A cooling coil and two fans hang on the side wall of a cold chamber, beside a drawer. This part holds them. Measure x from that wall, y from the coil's middle and z from the chamber floor, in mm.

- Finned block 279 long, 108 wide and 48 high, centred at x 59, z 104. Eight 8 mm tubes leave both ends, at x 23, 47, 71 and 95, z 92 and 116.
- Two 92 mm fans above it at y ±70 blow upward; hole pitch 82.5.
- A U-shaped 6.5 mm heater below: legs at x 34 and 84, z 72. Its flange, on the end toward the drawer's front, takes one M5 screw at x 17, z 72.
- Fans and heater are replaced by hand from the drawer's side, coil in place.
- 6 mm sensors enter the block's middle from both ends.
- Wall anchors: M5 at y ±125, z 160.
- A cover stands at x 118.5.
- Total about 2 kg; wet, -30 to +25 °C; an earth point is needed.
- 4,000 a year.

One folded sheet can be fan deck, tube sheets and wall bracket together. I use 5052 aluminium, 1.5 mm: it stands the wet without paint and folds well. Laser and press brake suit 4,000 a year.

The deck lies at z 135, just over the block, with an 86 mm hole under each fan. Its ends fold down to z 63 and carry the tubes in 8.2 mm holes, into which they are expanded. Holes of 8.04 mm would be too tight: 0.04 mm of play is less than the laser's ±0.1 mm, so some tubes would not go in. At 8.2 mm at least 0.1 mm is left, and the tubes are expanded by just over 0.3 mm, to grip in the widest hole too.

Access from the drawer's side sets two details. The heater slots are open toward the drawer, so the heater slides out sideways. Holes for the fans' clinch nuts sit only along the drawer's side of each fan, where fingers reach the screws.

A flange 274 mm long rises along the wall to z 170 for the two anchors. The 2 kg hang 59 mm out, so the bend sees 20 x 59 / 103 ≈ 11 MPa. Small holes take the sensors and an earth stud.

CAD program (CadQuery, mm):

```python
"""Evaporator frame.

The wall is at x 560, with the chamber on its -x side; the coil's middle is at y 20,
with the drawer's front toward -y; z is measured from the chamber floor.
"""

import cadquery as cq

T_STIFF = 1.5
LINER_X = 560
COVER_X = 440
FIX_Y, FRAME_PITCH = 20, 250    # coil's middle, and pitch of the wall anchors
FRAME_FIX = (FIX_Y - FRAME_PITCH / 2, FIX_Y + FRAME_PITCH / 2)
TUBE = 8
TUBE_PITCH = 24
COIL_HALF = 142
TUBE_HOLE = TUBE + 0.2          # more play than the laser's 0.1 either way; the tubes are expanded to fill it
COLD_X = 501
COLD_Z = 104
DECK = 135
HEATER_Z = 72
HEATER_SPAN = 50
FRAME_Z = 63
FRAME_FIX_Z = 160
SMALL_FAN = (92, 25, 82.5)
FAN_Y = 70
CLINCH = {4: (5.4, 7.9), 5: (6.4, 8.7)}         # shank and body of clinch nuts
SIDES = (-1, 1)
COLD_TUBES = [((i - 1.5) * TUBE_PITCH, j * TUBE_PITCH / 2) for i in range(4) for j in SIDES]
COLD_FANS = [(COLD_X, FIX_Y + s * FAN_Y) for s in SIDES]
COLD_FAN_SCREWS = [(x - SMALL_FAN[2] / 2, y + s * SMALL_FAN[2] / 2) for x, y in COLD_FANS for s in SIDES]     # on the drawer's side, for fingers
HEATER_SCREW = (COLD_X + 42, HEATER_Z)
FRAME_EARTH = (COLD_X, FIX_Y)


def make_evaporator_frame():    # fan deck, tube sheets and wall flange
    t, left = T_STIFF, COVER_X + T_STIFF + 1
    length, width, height = LINER_X - 4 - left, 2 * COIL_HALF, DECK - FRAME_Z

    # fan deck with the tube sheets folded down
    corner = cq.Workplane("XY", origin=(left, FIX_Y, FRAME_Z))
    inside = (
        corner.box(length, width - 2 * t, height - t, centered=(False, True, False))
        .edges("|X and >Z").fillet(t)
    )
    frame = (
        corner.box(length, width, height, centered=(False, True, False))
        .edges("|X and >Z").fillet(2 * t)
        .cut(inside)
    )

    # wall flange
    flange = (
        cq.Workplane("XZ", origin=(0, FIX_Y + COIL_HALF - 5, 0))
        .moveTo(LINER_X - 10, DECK - t)
        .lineTo(LINER_X - 2 * t, DECK - t)
        .tangentArcPoint((LINER_X, DECK + t), relative=False)
        .lineTo(LINER_X, FRAME_FIX_Z + 10)
        .lineTo(LINER_X - t, FRAME_FIX_Z + 10)
        .lineTo(LINER_X - t, DECK + t)
        .tangentArcPoint((LINER_X - 2 * t, DECK), relative=False)
        .lineTo(LINER_X - 10, DECK)
        .close()
        .extrude(width - 10)
    )
    frame = frame.union(flange)
    wall = cq.Workplane("YZ", origin=(LINER_X, 0, 0))
    frame = frame.cut(wall.pushPoints([(v, FRAME_FIX_Z) for v in FRAME_FIX]).circle(5.5 / 2).extrude(5, both=True))

    # holes in the deck
    deck = cq.Workplane("XY", origin=(0, 0, DECK))
    for points, d in (
        (COLD_FANS, SMALL_FAN[0] - 6),
        (COLD_FAN_SCREWS, CLINCH[4][0]),
        ([FRAME_EARTH], 4),
    ):
        frame = frame.cut(deck.pushPoints(points).circle(d / 2).extrude(5, both=True))

    # holes through both tube sheets
    middle = cq.Workplane("XZ", origin=(0, FIX_Y, 0))
    reach = COIL_HALF + 5
    tubes = [(COLD_X + u, COLD_Z + w) for u, w in COLD_TUBES]
    frame = frame.cut(middle.pushPoints(tubes).circle(TUBE_HOLE / 2).extrude(reach, both=True))
    frame = frame.cut(middle.pushPoints([(COLD_X, COLD_Z)]).circle(6.5 / 2).extrude(reach, both=True))

    # open toward the drawer, where the heater slides out
    frame = frame.cut(
        middle.center(COLD_X - HEATER_SPAN / 2, HEATER_Z)
        .slot2D(2 * HEATER_SPAN + 7, 7)
        .extrude(reach, both=True)
    )

    front = cq.Workplane("XZ", origin=(0, FIX_Y - COIL_HALF, 0))
    return frame.cut(front.pushPoints([HEATER_SCREW]).circle(CLINCH[5][0] / 2).extrude(5, both=True))


result = make_evaporator_frame()
```
